Design the ring that holds patch cords in front of a 1U rack panel. Up to 48 cords of 6 mm run through it sideways. Each must go in or out from the front with both plugs connected, with a push of 15 N or less, and must not fall out by itself.

The datum is on the front face of the steel foot that carries the ring. The ring is welded there to three ribs across the vertical line through it, at 0 and ±8.5 mm, so it needs a straight, bare steel base over ±10 mm. Two screws stand 8.5 mm to the right, at ±15.75 mm height, with heads 9.5 mm across; an 8 mm driver must reach them from the front.

Stay within ±22 mm in height and 144 mm in depth. The front end takes 20 N, downward or sideways, without staying bent. With 20 N spread along its depth, the front may sink 1 mm relative to the foot. Hands and cord jackets touch it daily, indoors. Yearly need: 16,000.

One bent wire can do all of this without a moving part. It forms a U, 40 mm high and 123 mm deep, whose legs turn inward at the front. Each tip then turns 53° sideways, in opposite directions, leaving a slanting 5 mm gate. A cord turned parallel to the tips springs them 1 mm further apart, at roughly 5 N; straightened again, it lies across both and stays in.

Inside are 30 x 113 mm, which 48 cords fill to 40%. Going to the full 144 mm depth would let the front sink about 1.3 mm; this one sinks 0.8 mm.

20 N at the front gives 192 MPa in 5 mm wire, and about 280 MPa inside the tight heel bend, against 355 MPa for S355. In 4 mm wire it would yield.

A CNC former makes all six bends at one radius, 6 mm on the centre line. The ends are chamfered by 0.5 mm to spare hands and jackets. Chrome plating follows welding, since the joint needs bare steel.

CAD program (CadQuery, mm):

```python
"""Ring. Its origin is the datum on the foot; z points forward and y up, so RING_H is the depth and RING_W the height."""

from math import cos, radians, sin
import cadquery as cq

RING_W, RING_H = 40, 123  # over the outside
WIRE_D = 5
BEND_R = 6  # on the wire's centre line
TIP_L, TIP_ANGLE = 18, 53
GATE = 5  # a 6 mm cord, turned parallel to the tips, springs them 1 apart
TIP_CHAMFER = 0.5  # spares hands and cords
LEG_Y = (RING_W - WIRE_D) / 2
KNEE_Y = (GATE + WIRE_D) / 2 / sin(radians(TIP_ANGLE))


def ring_corners():
    """The corners of the wire's centre line from tip to tip: tip, knee, shoulder, heel, and back."""
    low, high = WIRE_D / 2, RING_H - WIRE_D / 2
    tip = (TIP_L * sin(radians(TIP_ANGLE)), TIP_L * cos(radians(TIP_ANGLE)) - KNEE_Y, high)
    half = [tip, (0, -KNEE_Y, high), (0, -LEG_Y, high), (0, -LEG_Y, low)]
    return half + [(-x, -y, z) for x, y, z in reversed(half)]


centre_line = cq.Wire.makePolygon([cq.Vector(*p) for p in ring_corners()]).fillet(BEND_R)

ring = (
    cq.Workplane(cq.Plane(origin=centre_line.startPoint(), normal=centre_line.tangentAt(0)))
    .circle(WIRE_D / 2)
    .sweep(centre_line)
    .faces("%PLANE")
    .edges()
    .chamfer(TIP_CHAMFER)
)

result = ring
```
